Two cemented halves form the junction where a pool cleaner's two tubes meet its hose; this is the +y half. Put the datum on the midline at the tubes' ends, z toward the hose. The tubes are 30 mm outside, 27 inside, at x = ±21, and are cemented over 25 mm. A collar with bores of 36.4, and short lands of 34.8, snaps round both sockets from z = −22 to −1.6 and needs a stop there. A ring of bore 50.6 turns between z = 90 and 102. Above it a nut, thread pitch 3 with its crest at radius 24.3, tightens on the end at z = 112.4, where a swivel of 35.6 diameter enters 4.5 mm. The other half carries a tongue 1.5 high in two arcs, radii 46.6 to 47.6 about z = 47.5, that run from z = 21.5 to 73.5. Loads are 100 N hose pull and 0.3 bar suction, in sun and chlorine; 30,000 a year.

A hollow junction with three openings can't be cored in one piece, but split in the plane of the tubes each half opens straight off its core. ASA stands the sun and cements well.

The middle is a ball 98 mm across with a 2.5 mm wall, in which the two streams join. Suction presses the halves together, and the hose pull runs along the seam, so neither peels the cement. A rebate 1.5 mm deep takes the other half's tongue with 0.1 mm for cement. A narrow groove marks the seam outside.

The sockets have 2.3 mm walls and a bead 0.6 mm high at the mouth, behind which the collar's lands snap. The ball's underside stops the collar at z = −1.5. The neck, radius 25, starts at a shoulder that carries the ring, and has a groove with 45 degree flanks for the nut. Its inner lip leaves the swivel 0.3 mm a side.

The part in CadQuery (millimetres):

```python
"""Head shell left. The +y half, with the rebate of the cemented step joint.

The part's z = 0 is the ball's centre, which is z = 47.5 from the brief's datum.
Stations (_S) run along the same axis; the brief's datum is station 477.
"""

import cadquery as cq

WALL = 2.5
PLAY = 0.3  # a side, in the moulded bearings
SEAM = 0.1  # a side, where pieces are cemented or welded
TUBE_D, TUBE_PITCH = 30, 42
TUBE_WALL, SOCKET_DEPTH = 1.5, 25
HEAD_MOUTH_S = 452
BORE_R = TUBE_D / 2 - TUBE_WALL
SEAT_R = TUBE_D / 2 + SEAM
LEAD_IN = 0.6
BALL_S, BALL_R = 524.5, 49
HEAD_SOCKET_R, SOCKET_BEAD, SOCKET_BEAD_H = 17.4, 0.6, 3
SEAM_GROOVE = 0.4
TONGUE_H, TONGUE_SPAN = 1.5, 52
SHOULDER_R, SHOULDER_S = 31, 566.7
NECK_R, NECK_TOP_S, NECK_FALL = 25, 589.4, 0.2  # its end falls a little outward, for draft
THREAD_S = 581.2
THREAD_TURNS = 2
THREAD_PITCH = 3
THREAD_DEPTH = 1
THREAD_ROOT = 0.6
THREAD_DRAFT = 0.04  # across the flat at the groove's root
JOURNAL_R = 17.8
COLLAR_S = HEAD_MOUTH_S + SOCKET_BEAD_H
TUBE_SEATS = [(-TUBE_PITCH / 2, 0), (TUBE_PITCH / 2, 0)]


def turned(points, origin=0.0):
    """An outline of (radius, z) revolved about z; origin is the station at which the piece has its z = 0."""
    outline = [(r, z - origin) for r, z in points]
    return cq.Workplane("XZ").polyline(outline).close().revolve(360, (0, 0), (0, 1))


def ball(r, groove=0.0):
    """The ball, revolved about y; groove is half the width of its seam's shadow line."""
    body = cq.Workplane("XY").moveTo(0, -r).threePointArc((r, 0), (0, r)).close().revolve(360, (0, 0), (0, 1))
    if groove:
        body = body.cut(cq.Workplane("XY").moveTo(r, 0).rect(3 * groove, 2 * groove).revolve(360, (0, 0), (0, 1)))
    return body


def head_bore():
    """The junction's waterway: two sockets, the ball and the neck."""
    stop = HEAD_MOUTH_S + SOCKET_DEPTH
    room = ball(BALL_R - WALL)
    socket = turned([(0, HEAD_MOUTH_S), (SEAT_R + LEAD_IN, HEAD_MOUTH_S), (SEAT_R, HEAD_MOUTH_S + LEAD_IN), (SEAT_R, stop), (BORE_R, stop + 0.1), (BORE_R, BALL_S - 20), (0, BALL_S - 20)], BALL_S)
    for x, y in TUBE_SEATS:
        room = room.union(socket.translate((x, y, 0)))
    lip, neck = JOURNAL_R + PLAY, NECK_R - THREAD_DEPTH / 2 - WALL
    return room.union(turned([(0, BALL_S), (neck, BALL_S), (neck, NECK_TOP_S - WALL - 0.2), (lip, NECK_TOP_S - WALL), (lip, NECK_TOP_S), (0, NECK_TOP_S)], BALL_S))


def seam_band(inner, outer, play):
    """Two arcs along the ball's seam, between the sockets and the neck, standing up from the seam's plane toward +y."""
    return (
        cq.Workplane("XZ")
        .circle(outer)
        .circle(inner)
        .extrude(-TONGUE_H)
        .intersect(cq.Workplane("XY").box(2 * BALL_R + 2, 4 * TONGUE_H, TONGUE_SPAN + play))
    )


def head_rebate():
    return seam_band(BALL_R - WALL - 1, BALL_R - 1.4 + SEAM, 0.3)


def thread_turn(tip_r, tip_w, s):
    """One right-hand turn of a 45 degree ridge that points inward, from z = s; it cuts the neck's groove for the nut."""
    depth = THREAD_DEPTH + 0.15
    path = cq.Wire.makeHelix(THREAD_PITCH, THREAD_PITCH, tip_r, cq.Vector(0, 0, s))
    return (
        cq.Workplane("XZ")
        .polyline([(tip_r, s + tip_w / 2), (tip_r + THREAD_DRAFT, s - tip_w / 2 - THREAD_DRAFT), (tip_r + depth, s - tip_w / 2 - depth), (tip_r + depth, s + tip_w / 2 + depth)])
        .close()
        .sweep(path, isFrenet=True)
    )


def head():
    bead, root = HEAD_SOCKET_R + SOCKET_BEAD, NECK_R - THREAD_DEPTH
    neck = turned([(0, SHOULDER_S - 3), (SHOULDER_R - 0.5, SHOULDER_S - 3), (SHOULDER_R, SHOULDER_S - 2.4), (SHOULDER_R, SHOULDER_S - 0.2), (NECK_R, SHOULDER_S),
                   (NECK_R, NECK_TOP_S - 0.9), (root - 0.1, NECK_TOP_S - NECK_FALL), (JOURNAL_R + PLAY, NECK_TOP_S), (0, NECK_TOP_S)], BALL_S)
    for k in range(THREAD_TURNS + 2):
        turn = thread_turn(root, THREAD_ROOT, THREAD_S - BALL_S + (k - 0.25) * THREAD_PITCH)
        neck = neck.cut(turn.rotate((0, 0, 0), (0, 0, 1), -90))
    part = ball(BALL_R, SEAM_GROOVE)
    socket = turned([(0, HEAD_MOUTH_S), (SEAT_R + LEAD_IN, HEAD_MOUTH_S), (bead - 0.6, HEAD_MOUTH_S + 0.1), (bead, HEAD_MOUTH_S + 1.2), (bead, COLLAR_S - 0.3), (HEAD_SOCKET_R, COLLAR_S),
                     (HEAD_SOCKET_R, BALL_S - 20), (0, BALL_S - 20)], BALL_S)
    for x, y in TUBE_SEATS:
        part = part.union(socket.translate((x, y, 0)))
    return part.union(neck).cut(head_bore())


half_space = cq.Workplane("XY").box(200, 100, 200, centered=(True, False, True))

result = head().intersect(half_space).cut(head_rebate())
```
